- Carries a prosthetic hand's frame and lets it bend at the wrist.
- Datum: centre of the top face, z up, x along the bending axis.
- Frame on top: M2.5 threads at (-11.6,-6.6), (-4.6,9.6), (1.2,9.6); 2 mm dowels at (-7.5,-7), (-1.7,8).
- Thumb gear case on top: M2 threads at (7.9,7.7), (7.3,-7.9); dowels at (5.8,4.3), (11.9,-8.3). At (16,4) its 13.8 mm bush flange and turning disc reach z=-1.7.
- Pivot screws at z=-16.5, with 3 mm shanks from x=±7.5 in to ±6, between bush faces at x=±7.55.
- Steel lock plates at x=±2.2 to ±5.2, flat tops at z=-5, M2 threads at z=-8.5.
- Sprung plungers push up at (11.4,±9.5), z=-5.
- A bellows neck, 33.2 mm, ends at z=-3.3.
- A 2.3 mm cable with its plug fitted crosses at (-10,9.8).
- A circuit board at y=-11.5 reaches down to z=-0.5.
- Load: 17 N m of bending, 660 N on each pivot screw.
- 200 a year.

Everything in the hand hangs on two small pivots, so I mill plate and ears in one piece from 7075 aluminium and anodise it. The plate is 5 mm thick. That leaves 1.4 mm under dowel holes 3.6 mm deep, and room to sink the screw heads from below.

The ears fill the gap between lock plates and bushes, from 5.2 to 7.5 mm off centre. At 660 N the pivot screw's shank presses on 3 × 1.5 mm of ear, which is 147 MPa. The lock plates' flat tops bear on the underside, so the bending load does not rest on their M2 screws.

The lower 1.7 mm is stepped in to 33.2 mm for the bellows. Above the step, a flat at y=-10.8 clears the circuit board by 0.7 mm. A recess 2 mm deep takes the thumb's bush flange and disc. The cable hole opens to the rim through a 2.5 mm slot, because the lead comes with its plug on and has to be laid in sideways.

The model, in CadQuery:

```python
"""Wrist plate, drawn at its place in the hand: the top face, z=0 in the brief, is at z=42.5 here; x and y are the same."""

import math

import cadquery as cq

SINK = {2: 3.8, 2.5: 5.6}  # heads of ISO 14581 M2 and ISO 10642 M2.5
PIN_SEAT = 1.98
ROTATOR_AT, ROTATOR_TURN = (16, 4), -12
MOUNT_SCREWS, MOUNT_DOWELS, DOWEL_DEEP = ((-8.7, 1.9), (-6, -13.4)), ((-10, -1.8), (-1.5, -12.9)), 3.6
WRIST_Z = 26
LUG_HALF = 4.5
EAR_X = (5.2, 7.5)
SECTOR_SCREW_Z = 34
PLATE_UNDER, PLATE_STEP, PLATE_TOP, PLATE_SHOULDER_R, PLATE_R, PLATE_BACK, PLATE_RECESS = 37.5, 39.2, 42.5, 16.6, 17.5, -10.8, (14.1, 2)
CABLE_HOLE_AT = (-10, 9.8)
CABLE_HOLE_D = 4.5
CABLE_SLOT = 2.5
CHASSIS_SCREWS, CHASSIS_DOWELS = ((-11.6, -6.6), (-4.6, 9.6), (1.2, 9.6)), ((-7.5, -7), (-1.7, 8))

MOUNT_PLACE = cq.Location((*ROTATOR_AT, PLATE_TOP), (0, 0, 1), ROTATOR_TURN)


def under_mount(places):
    """The (x, y) on the wrist plate of holes in the rotator's mount."""
    return tuple((MOUNT_PLACE * cq.Location((x, y, 0))).toTuple()[0][:2] for x, y in places)


def level(z):
    return cq.Workplane("XY", origin=(0, 0, z))


plate = (
    level(PLATE_STEP)
    .circle(PLATE_R)
    .extrude(PLATE_TOP - PLATE_STEP)
    .cut(level(PLATE_STEP).center(0, PLATE_BACK - 5).rect(50, 10).extrude(PLATE_TOP - PLATE_STEP))
    .union(level(PLATE_UNDER).circle(PLATE_SHOULDER_R).extrude(PLATE_STEP - PLATE_UNDER))
)

ear_middle = sum(EAR_X) / 2
plate = plate.union(
    level(WRIST_Z - LUG_HALF)
    .pushPoints([(-ear_middle, 0), (ear_middle, 0)])
    .rect(EAR_X[1] - EAR_X[0], 2 * LUG_HALF)
    .extrude(PLATE_UNDER - WRIST_Z + LUG_HALF)
)
plate = plate.cut(cq.Workplane("YZ").center(0, WRIST_Z).circle(3 / 2).extrude(10, both=True))
for side, plane in ((-1, "ZY"), (1, "YZ")):
    plate = (
        cq.Workplane(plane, origin=(side * EAR_X[1], 0, SECTOR_SCREW_Z), obj=plate.val())
        .pushPoints([(0, 0)])
        .cskHole(2.2, SINK[2], 90, depth=EAR_X[1])
    )

# room for the spindle's disc
plate = plate.cut(level(PLATE_TOP).center(*ROTATOR_AT).circle(PLATE_RECESS[0] / 2).extrude(-PLATE_RECESS[1]))

# the supply's lead is laid in from the rim
cable_x, cable_y = CABLE_HOLE_AT
plate = plate.cut(
    level(PLATE_UNDER).center(cable_x, cable_y).circle(CABLE_HOLE_D / 2).extrude(PLATE_TOP - PLATE_UNDER)
).cut(
    level(PLATE_UNDER)
    .center(1.25 * cable_x, 1.25 * cable_y)
    .slot2D(math.hypot(cable_x, cable_y) / 2 + CABLE_SLOT, CABLE_SLOT, math.degrees(math.atan2(cable_y, cable_x)))
    .extrude(PLATE_TOP - PLATE_UNDER)
)

plate = plate.cut(
    level(PLATE_TOP)
    .pushPoints(under_mount(MOUNT_DOWELS) + CHASSIS_DOWELS)
    .circle(PIN_SEAT / 2)
    .extrude(-DOWEL_DEEP)
)

underside = cq.Plane(origin=(0, 0, PLATE_UNDER), xDir=(1, 0, 0), normal=(0, 0, -1))  # its y points to -y
for d, screws in ((2, under_mount(MOUNT_SCREWS)), (2.5, CHASSIS_SCREWS)):
    plate = (
        cq.Workplane(underside, obj=plate.val())
        .pushPoints([(x, -y) for x, y in screws])
        .cskHole(d + 0.2, SINK[d], 90, depth=PLATE_TOP - PLATE_UNDER)
    )

result = plate
```
